The pump of a pool cleaner hangs under a head that owners lift out. Its rotor needs a duct, and children's hands need keeping away from it: no 12 mm test finger may touch it, with the head in or out.

Heights are from the product's base. The rotor has a radius of 24 and works between 14 and 24; its shaft ends at 13. It drives 30 litres a minute down, and water arrives from all sides above 26. The head's flange lies at 36.7 and has three notches at 15°, 135° and 255°, with ledges at 38 facing up, just inside radius 25.3. Under it, at 0°, 90°, 180° and 270°, hang four screw heads, 5.5 mm across and 2.4 mm high, centred on a radius of 24.1.

In the hull, the pump sits in a hole of 27.7 radius at height 12, flared by 2 mm up to 19. On its way the head passes a ring of 27.8 radius. A chamber floor lies at 2.

Set down on a table, the head stands on this part: 7 N. Wet, chlorinated, 30,000 a year.

One ASA moulding is duct, cage and foot. The duct's bore radius of 25 leaves the rotor 1 mm. Its outside, 27.2, passes the ring and fills the hull's hole with 0.5 mm to spare.

Water enters through twelve windows, at most 9.8 mm wide and 10.2 mm high. Below the rotor, twelve radial bars and three hoops form a grille whose largest openings are a round hole of 8 mm at the centre, 9.3 by 6.7 mm inside the middle hoop and 4.4 by 11.8 mm outside the outer one. A 12 mm finger passes neither windows nor grille, but its tapered tip, 4 mm thick at the end, would touch the rotor from below if the grille had only the two inner hoops: it would go about 6 mm past the grille's top at 12, and the blades begin at 16. That is about 2 mm too far. Hence the third hoop, 1.2 mm wide on a radius of 20.5, whose gaps of at most 4.4 mm stop the tip about 2 mm short of the blades. In the centre hole the tip, which is 8 mm wide just under 4 mm from its end, jams at height 8 and stays about 1 mm short of the shaft. How far the tip reaches in through the windows is to be tested. The bars also take swirl out of the flow. They end at height 8, which leaves 6 mm above the chamber's floor, and slope at 45° to a nose that finds the hole when the head is lowered.

Three hooks, 3 mm wide, stand on the bars between windows and snap over the ledges with barbs of 0.6 mm. Those bars widen toward their roots. Openings under the barbs let the lower half of the mould form them, so it needs no slides.

CAD program (FreeCAD, mm):

```python
"""Impeller guard. The impeller's duct and cage. It comes out with the head, leads it into the hull and is the foot that it stands on"""

import math
import FreeCAD as App
import Part
from FreeCAD import Vector

DRAFT, RIB_DRAFT, SHUT_DRAFT = 1, 0.6, 3  # the last at windows and notches, where steel shuts on steel
RIB = 1.2
BOWL_Z = 12
DUCT_R = 27.7
LOCK_Z = 40
FOOT_Z = LOCK_Z - 0.3
FLANGE_T = 3
FLANGE_Z = FOOT_Z - FLANGE_T
IMPELLER_R = 24
GUARD_BORE, GUARD_R, GUARD_TOP, GUARD_FOOT, GUARD_BARS, GUARD_WINDOW = IMPELLER_R + 1, DUCT_R - 0.5, 26.5, 8, 12, 9.6
GUARD_HOOPS = ((5, 2), (16, RIB), (20.5, RIB))  # radius and width; the last keeps a test finger's tip off the blades
HOOK_ANGLES, HOOK_R, HOOK_W, HOOK_Z, HOOK_BARB = (15, 135, 255), 25.3, 3, FLANGE_Z + 1.3, 0.6


def polar(r, angle):
    return Vector(r * math.cos(math.radians(angle)), r * math.sin(math.radians(angle)), 0)


def around(shape, r, angles):
    """Copies of a shape on a circle, each with its x pointing outward."""
    places = [App.Placement(polar(r, angle), App.Rotation(Vector(0, 0, 1), angle)) for angle in angles]
    return [shape.transformed(place.toMatrix()) for place in places]


def spaced(count, start=0):
    return [start + 360 / count * k for k in range(count)]


def lean(height, angle=DRAFT):
    return abs(height) * math.tan(math.radians(angle))


def profile(*points):
    """A half section through (radius, height) points."""
    corners = [Vector(r, 0, z) for r, z in points]
    return Part.Face(Part.makePolygon(corners + corners[:1]))


def revolve(section, seam=0):
    """A full turn of a half section, with the seam of its faces at this angle."""
    start = section.rotated(Vector(0, 0, 0), Vector(0, 0, 1), seam)
    return start.revolve(Vector(0, 0, 0), Vector(0, 0, 1), 360)


def rectangle(x_min, x_max, width, z):
    """A rectangular wire, centred on the x axis."""
    y = width / 2
    corners = [Vector(x_min, -y, z), Vector(x_max, -y, z), Vector(x_max, y, z), Vector(x_min, y, z)]
    return Part.makePolygon(corners + corners[:1])


def rib(length, width, foot, tip, draft=RIB_DRAFT):
    """A rib along x between two heights, with these sizes at its tip."""
    grow = 2 * lean(tip - foot, draft)
    root = rectangle(-(length + grow) / 2, (length + grow) / 2, width + grow, foot)
    end = rectangle(-length / 2, length / 2, width, tip)
    return Part.makeLoft([root, end], True, True)


def hoop(r, width, foot, tip, draft=DRAFT):
    """The section of a ring rib on the radius r, that wide at its tip."""
    root = width / 2 + lean(tip - foot, draft)
    return profile((r - width / 2, tip), (r + width / 2, tip), (r + root, foot), (r - root, foot))


def hook_window():
    """The way up through the guard under a hook's barb; it widens downward on its three free sides."""
    wires = []
    for z in (GUARD_FOOT - 1, HOOK_Z):
        back, free = lean(HOOK_Z - z, RIB_DRAFT), lean(HOOK_Z - z, SHUT_DRAFT)
        wires.append(rectangle(HOOK_R - 2.5 - free, HOOK_R + back, HOOK_W + 0.4 + 2 * free, z))
    return Part.makeLoft(wires, True, True)


taper, nose = lean(FLANGE_Z - BOWL_Z, RIB_DRAFT), BOWL_Z - GUARD_FOOT
bar = profile((4, GUARD_FOOT), (GUARD_R - nose - 0.1, GUARD_FOOT), (GUARD_R - 0.1, BOWL_Z), (4, BOWL_Z))
hook = profile((HOOK_R, FLANGE_Z), (GUARD_R - taper - 0.1, FLANGE_Z), (GUARD_R - taper - 0.1, FOOT_Z - 0.2), (HOOK_R + 0.1, FOOT_Z - 0.2),
               (HOOK_R - HOOK_BARB, HOOK_Z + 0.3), (HOOK_R - HOOK_BARB, HOOK_Z), (HOOK_R, HOOK_Z))

# Duct, with inlet windows that a 12 mm finger does not pass
duct = revolve(profile((GUARD_BORE, BOWL_Z), (GUARD_R, BOWL_Z), (GUARD_R - taper, FLANGE_Z), (GUARD_BORE + taper, FLANGE_Z)), HOOK_ANGLES[0])
windows = around(rib(5, GUARD_WINDOW, FOOT_Z, GUARD_TOP), GUARD_BORE + 1, spaced(GUARD_BARS))
# The bars that carry the hooks widen toward their roots
hook_bars = around(rib(8, HOOK_W + 0.3, GUARD_TOP - 1, HOOK_Z, SHUT_DRAFT), HOOK_R, HOOK_ANGLES)
duct = duct.cut([window.cut(hook_bars) for window in windows])

# Grille, whose bars take the swirl out of the water and slope to a nose
envelope = revolve(bar, HOOK_ANGLES[0])
bars = [blade.common(envelope) for blade in around(rib(GUARD_R, RIB, BOWL_Z, GUARD_FOOT), GUARD_R / 2, spaced(GUARD_BARS))]
hoops = [revolve(hoop(r, width, BOWL_Z, GUARD_FOOT)) for r, width in GUARD_HOOPS]

hooks = around(hook.translated(Vector(0, -HOOK_W / 2, 0)).extrude(Vector(0, HOOK_W, 0)), 0, HOOK_ANGLES)
part = duct.multiFuse(bars + hoops + hooks).removeSplitter()
part = part.cut(around(hook_window(), 0, HOOK_ANGLES)).removeSplitter()

result = part
Part.show(result)
```
